This rib keeps the outer part of a drone's wing in shape. Each aircraft has two, so 240 a year.

The datum is the axis of the main spar, a 16 mm carbon tube that passes square through the rib. The ASA skins' inner faces lie 15 mm below and 13 mm above that axis. They close to about 15 mm apart at 75 ahead and again at 102 behind. The leading edge is 87 ahead, and a glued strip fills its last 9 mm or so. A 1.5 mm upright web crosses from 12 to 13.5 mm ahead of the axis. It is slotted from below up to the axis. Another web closes the wing 102 mm behind.

At 4 g the rib passes about 11 N from the skins to the spar. In the sun the skins grow along the spar, and the rib must go with them.

With only 11 N to carry, stiffness and glue area set the thickness, not strength. I cut the rib by laser from 1.5 mm ASA sheet, the skins' own material, so the glued shell grows as one.

The spar's hole is 16.3 mm and stays unglued, so the rib slides along the carbon. About 5 mm of rib remains above the tube.

A 1.7 mm notch from above, down to the spar's height, meets the web's slot from below. The two pieces then hold each other upright while the glue sets.

The rib starts 75 mm ahead of the spar, clear of the leading-edge strip, and ends against the rear web. Two round-ended windows lighten it: one from 68 to 21 mm ahead, one from 15 to 91 mm behind. They leave about 5 mm along each skin, which keeps the edge stiff enough to glue.

The part in CadQuery (millimetres):

```python
"""Outer rib. x runs aft from the main spar's axis. y runs up from the aircraft's own datum, so that the spar's axis lies at y = 124.1."""

import math
import cadquery as cq

# x, then y and z of the leading edge, y and z of the trailing edge, thickness, camber, reflex
SECTIONS = [
    (460, 409, 109, 746, 103, 38.5, 5.5, 0.5),
    (640, 533, 115.5, 845, 113, 34, 5, 0.5),
    (820, 657, 122, 944, 123, 29.5, 4.5, 0.5),
    (880, 698, 124.5, 975, 126.5, 28, 4, 0.5),
    (916, 719, 132.5, 985, 134.5, 26, 3.5, 0.5),
]  # reflex and wash-out trim the wing with level elevons at 18 m/s
ROOT_X = 185
WINGLET_X = 880
TRAILING_EDGE = 1.7  # two skins thick
WING_WALL = 0.75
BOND = 0.1  # glue line between a skin and what it covers
WEB = 1.5
FIT = 0.3  # play of a printed seat, on the diameter
SHEET_PLAY = 0.1
SPAR_ROOT, SPAR_SWEEP, SPAR_RISE = (ROOT_X, 379, 104), 31, 1.6
SPAR_D = 16
OUTER_RIB = 720
SHEAR_WEB = (130, 800, -12)
ELEVON_AFT = 106
HINGE_WEB = 2.6
STATIONS = [r[0] for r in SECTIONS if r[0] <= WINGLET_X]
for inner, outer in zip(SECTIONS[len(STATIONS) - 1:], SECTIONS[len(STATIONS):]):
    STATIONS.append(STATIONS[-1] + math.hypot(outer[0] - inner[0], outer[2] - inner[2], (outer[1] - inner[1]) / 4))


def faired(station):
    """The section's sizes at a station, on a fair curve through the rows. Up to the winglet, the station is x."""
    def slope(i):
        h, g = STATIONS[i] - STATIONS[i - 1], STATIONS[i + 1] - STATIONS[i]
        return [((q - p) / h * g + (r - q) / g * h) / (h + g) * (p != q != r)
                for p, q, r in zip(SECTIONS[i - 1], SECTIONS[i], SECTIONS[i + 1])]

    k = max(i for i, s in enumerate(STATIONS) if s <= station)
    step = STATIONS[k + 1] - STATIONS[k]
    t = (station - STATIONS[k]) / step
    return [(1 + 2 * t) * (1 - t) ** 2 * a + t * (1 - t) ** 2 * step * p + t * t * (3 - 2 * t) * b + t * t * (t - 1) * step * q
            for a, b, p, q in zip(SECTIONS[k], SECTIONS[k + 1], slope(k), slope(k + 1))]


def half_thickness(t):
    """The NACA four-digit thickness form, for a thickness of 1."""
    return 5 * (0.2969 * t ** 0.5 - 0.126 * t - 0.3516 * t ** 2 + 0.2843 * t ** 3 - 0.1036 * t ** 4)


def heights(x, y):
    """z of the lower and the upper surface at a place of the plan."""
    _, y0, z0, y1, z1, thickness, camber, reflex = faired(x)
    t = max(0, min(1, (y - y0) / (y1 - y0)))
    half = thickness * half_thickness(t) + TRAILING_EDGE / 2 * t
    middle = z0 + (z1 - z0) * t + camber * 11.5 * t * (1 - t) * (reflex - t)
    return middle - half, middle + half


def inner_heights(x, y, depth):
    """z of the floor and the ceiling inside a wall of that depth."""
    here, beside, behind = heights(x, y), heights(x + 0.05, y), heights(x, y + 0.05)
    slopes = [math.hypot(b - a, c - a) / 0.05 for a, b, c in zip(here, beside, behind)]
    return [z + way * depth * math.hypot(1, slope) for z, way, slope in zip(here, (1, -1), slopes)]


sweep = math.radians(SPAR_SWEEP)
PLAN = cq.Plane(origin=(*SPAR_ROOT[:2], 0), xDir=(math.cos(sweep), math.sin(sweep), 0), normal=(0, 0, 1))
BAY_FRONT = ELEVON_AFT - HINGE_WEB


def headroom(u, wall):
    """z of the floor and the ceiling for an upright plate that is glued between the skins, at a place along it."""
    places = [PLAN.toWorldCoords((OUTER_RIB + z, u, 0)) for z in (0, WEB)]
    lows, highs = zip(*(inner_heights(p.x, p.y, wall + BOND) for p in places))
    return max(lows), min(highs)


def window(start, end, margin):
    """A lightening hole, round at both ends, that keeps a margin to the skins."""
    ends = []
    for edge, way in ((start, 1), (end, -1)):
        r = 0
        for _ in range(4):
            p = PLAN.toWorldCoords((OUTER_RIB, edge + way * r, 0))
            low, high = heights(p.x, p.y)
            r = min((high - low) / 2 - margin, (end - start) / 2 - 1)
        ends.append((edge + way * r, (low + high) / 2, r))
    a, b = ends
    length = math.hypot(b[0] - a[0], b[1] - a[1])
    way = math.atan2(b[1] - a[1], b[0] - a[0])
    lean = math.acos(max(-0.7, min(0.7, (a[2] - b[2]) / length)))

    def rim(circle, angle):
        x, y, r = circle
        return x + r * math.cos(angle), y + r * math.sin(angle)

    return (
        cq.Workplane("XY")
        .moveTo(*rim(a, way + lean))
        .threePointArc(rim(a, way + math.pi), rim(a, way - lean))
        .lineTo(*rim(b, way - lean))
        .threePointArc(rim(b, way), rim(b, way + lean))
        .close()
        .extrude(WEB)
    )


aft, nose = SHEAR_WEB[2], OUTER_RIB / 16 - 120
end = BAY_FRONT - WEB
spar_y = SPAR_ROOT[2] + (OUTER_RIB + WEB / 2) * math.tan(math.radians(SPAR_RISE))

places = [nose + (end - nose) * (1 - math.cos(math.pi * k / 36)) / 2 for k in range(37)]
rooms = [headroom(u, WING_WALL) for u in places]
below = [(u, low) for u, (low, high) in zip(places, rooms)]
above = [(u, high) for u, (low, high) in zip(places, rooms)]

result = (
    cq.Workplane("XY")
    .spline(below)
    .lineTo(*above[-1])
    .spline(above[-2::-1], includeCurrent=True)
    .close()
    .extrude(WEB)
    .cut(window(nose + 7, aft - 9, 6))
    .cut(window(SPAR_D / 2 + 7, BAY_FRONT - 12, 6))
)

# main spar
result = result.cut(cq.Workplane("XY").center(0, spar_y).circle((SPAR_D + FIT) / 2).extrude(WEB))

# notch for the shear web
result = result.cut(
    cq.Workplane("XY")
    .box(WEB + 2 * SHEET_PLAY, 200 - spar_y, WEB, centered=False)
    .translate((aft - WEB - SHEET_PLAY, spar_y, 0))
)
```
